Hang a glass trap in the mouth of a glass Dewar. Heights are from the top of the Dewar's rim.

The mouth is Ø90, and the rim is rounded with its crown on Ø102.5. The trap is Ø50 ± 0.75 and weighs 345 g. A bead of 4.5 radius runs round it, centred on the body's surface 9 above the rim. It should bear on a circular edge of about Ø54, 5 above the rim. The trap's round end is 200 below the rim, 20 from the glass when plumb.

Users pour nitrogen past the trap, so leave a sector of at least 120° open. A separate cover will fill it. With the cover off, your part alone holds the trap, which must not slip out sideways. Leaning parallel to the open side, it mustn't hit the flask.

Nitrogen stands up to 20 below the rim. Need: 300 a year.

I cover 225° and leave 135° for pouring. With a bore of 52 the opening is then about 48 wide, less than the body, so the trap can't leave sideways and goes in from above. A half ring would open to the full 52 and let it out.

HDPE takes the splashes and is kind to the glass. It shrinks just over 2% at nitrogen temperature, so the bore could fall to 50.9, still clear of a 50.75 body.

A 5 mm lip of Ø120 lies on the rim, and a spigot of Ø88 sits loosely in the mouth. The part is 24 deep overall, ending 1 above the liquid. Parallel to the opening, that long bore limits the lean of a Ø50 body to about 4.7°, which leaves about 5.5 mm to the flask. The depth is set by the thinnest body, Ø49.25. In a part 22 deep it can lean 6.7°, and with the spigot's 1 mm of play that leaves only about 0.1 mm, which is no clearance in blown glass. At 24 deep it leans 6.2° and stays about 1.5 mm off the flask, play included. A 1 mm chamfer opens the bore to Ø54 for the bead.

The end faces stand back 0.3 so gas can escape. Milling from plate suits 300 a year.

The part in CadQuery (millimetres):

```python
"""Carrying segment, its top on z = 0, which is 5 above the Dewar's rim. Carries the trap alone. Its horns reach past the body's middle, and keep it centred while the cover is off."""

import math

import cadquery as cq

RING_R, RING_LIP, SEAM_GAP = 60, 5, 0.6
SPIGOT_R, RING_CHAMFER = 44, 0.5  # loose in the Dewar's mouth
CARRIER_H, CARRIER_BORE_R, SEAT = 24, 26, 1  # the long bore guides the trap, and stays free of the glass when chilled
FILLER_ARC = 135
CARRIER_ARC = 360 - FILLER_ARC
arc = CARRIER_ARC
height = CARRIER_H
bore = CARRIER_BORE_R
seat = SEAT

segment = (
    cq.Workplane("XZ")
    .polyline([
        (bore, -height), (SPIGOT_R, -height), (SPIGOT_R, -RING_LIP), (RING_R, -RING_LIP),
        (RING_R, 0), (bore + seat, 0), (bore, -seat),  # for the bead
    ])
    .close()
    .revolve(arc, (0, 0, 0), (0, 1, 0))
    .rotate((0, 0, 0), (0, 0, 1), -arc / 2)
)

# the missing sector, widened by half the seam gap on each side
half = math.radians(arc / 2)
apex = SEAM_GAP / 2 / math.sin(half)
reach = 4 * RING_R
gap = (
    cq.Workplane("XY")
    .polyline([
        (apex, 0),
        (apex + reach * math.cos(half), reach * math.sin(half)),
        (apex + reach * math.cos(half), -reach * math.sin(half)),
    ])
    .close()
    .extrude(height, both=True)
)

segment = segment.cut(gap)
segment = segment.faces("<Z").edges().chamfer(RING_CHAMFER)  # lead-in round the spigot

result = segment
```
